Low on the robot's left side, a cover protects the wheel well and comes off for service. Lengths run back from the front edge of the steel side wall behind it; heights are from the floor.

- The wall is flat and 4.76 mm thick. It has an inspection window from 422 to 692, at heights of 57 to 167.
- The drive arm's pivot pin ends 0.8 mm inside the wall's outer face, at 240, height 58. It is drawn out sideways.
- The rear skirt begins at 804. The side panel above will follow this part's upper edge, at about 174, with a 1 mm seam.
- The nose lies ahead. Its outer face, swept back by 27 degrees, would meet the robot's side 8.9 mm ahead of the wall's front edge if carried on, and this part begins there.
- Ground clearance is 30 mm.
- Passing carts scrape along this side, so nothing may stand proud.
- 60 a year, visible, painted.

Everything behind this cover is flat, so it is a flat plate, laser cut from DC01 with no folds. It spans the inspection window and the pivot pin, so removing this one piece opens the wheel well and frees the pin.

Nothing may stand proud, which means countersunk screws. An M4 flush head is 2.5 mm deep, so the sheet is 2.66 mm; in a thinner one the head would bottom on the wall before it clamped.

Eleven screws go into threads in the wall. I place them round the window, never over it: four along the bottom, two at the rear end, two at mid-height ahead of the window, and three at the top. The top three sit in tabs that rise 15 mm above the edge, 40 mm wide at the foot and 14 mm at the tip.

The holes are countersunk after cutting. Corners are rounded by 1.5 mm, and the plate is powder coated.

The part in OpenSCAD (millimetres):

```openscad
// Side skirt left. x runs to the robot's left from its middle, y to the rear and z up from the floor. The side wall's front edge is at y = 8.24.

$fn = 96;

SIDE = 2.66;  // skins that take flush screws
FLUSH_HOLE = 5.2;  // countersink for ISO 10642 M4
FLUSH_HEAD = 9;
HALF = 325;
SKIRT_BOTTOM = 30;
GAP = 1.5;  // the top and rear edges, and those of their neighbours, each keep back a third of it, which leaves seams of 1
SWEEP = 27;  // side facets, in plan
FACET_HALF = 123;
TIP_Y = -144;
NOSE_TOP = 276;
NOSE_CREASE = 197;
UNDERCUT = 36;
SKIRT_TOP = 174;
SKIRT_SEAM = 812;
TAB_Y = [54, 436, 764];
TAB_FOOT = 40;
TAB_TOP = 14;
TAB_H = 15;
SKIRT_SCREWS = [
    for (y = TAB_Y) [y, 179],
    for (y = [95, 268, 572, 746]) [y, 43],
    [38, 112], [349, 112], [800, 67], [800, 155]
];
CORNER_R = 1.5;
eps = 0.01;

// y on the nose's outer face
function nose_y(x, z) =
    let (
        inset = UNDERCUT * min((NOSE_TOP - z) / (NOSE_TOP - NOSE_CREASE), 1),
        corner = FACET_HALF - inset * tan(SWEEP / 2)
    )
    TIP_Y + inset + max(abs(x) - corner, 0) * tan(SWEEP);

// The top edge of the side skirt with its three tabs, from front to rear.
function skirt_edge(z) = [
    for (y = TAB_Y)
        for (d = [[-TAB_FOOT / 2, 0], [-TAB_TOP / 2, TAB_H], [TAB_TOP / 2, TAB_H], [TAB_FOOT / 2, 0]])
            [y + d[0], z + d[1]]
];

SKIRT_FRONT = nose_y(HALF, NOSE_CREASE);
top = SKIRT_TOP - GAP / 3;
rear = SKIRT_SEAM - GAP / 3;

module outline() {
    // outer corners, then inner corners
    offset(r = CORNER_R) offset(delta = -CORNER_R)
        offset(r = -CORNER_R) offset(delta = CORNER_R)
            polygon(concat(
                [[SKIRT_FRONT, SKIRT_BOTTOM], [SKIRT_FRONT, top]],
                skirt_edge(top),
                [[rear, top], [rear, SKIRT_BOTTOM]]
            ));
}

// Screw hole down from z = 0, with a 90 degree countersink
module flush_hole() {
    sink = (FLUSH_HEAD - FLUSH_HOLE) / 2;
    translate([0, 0, -SIDE - eps])
        cylinder(h = SIDE + 2 * eps, d = FLUSH_HOLE);
    translate([0, 0, -sink])
        cylinder(h = sink + eps, r1 = FLUSH_HOLE / 2, r2 = FLUSH_HEAD / 2 + eps);
}

translate([HALF, 0, 0])
    rotate([90, 0, 90])
        difference() {
            translate([0, 0, -SIDE])
                linear_extrude(height = SIDE)
                    outline();
            for (p = SKIRT_SCREWS)
                translate([p[0], p[1], 0])
                    flush_hole();
        }
```
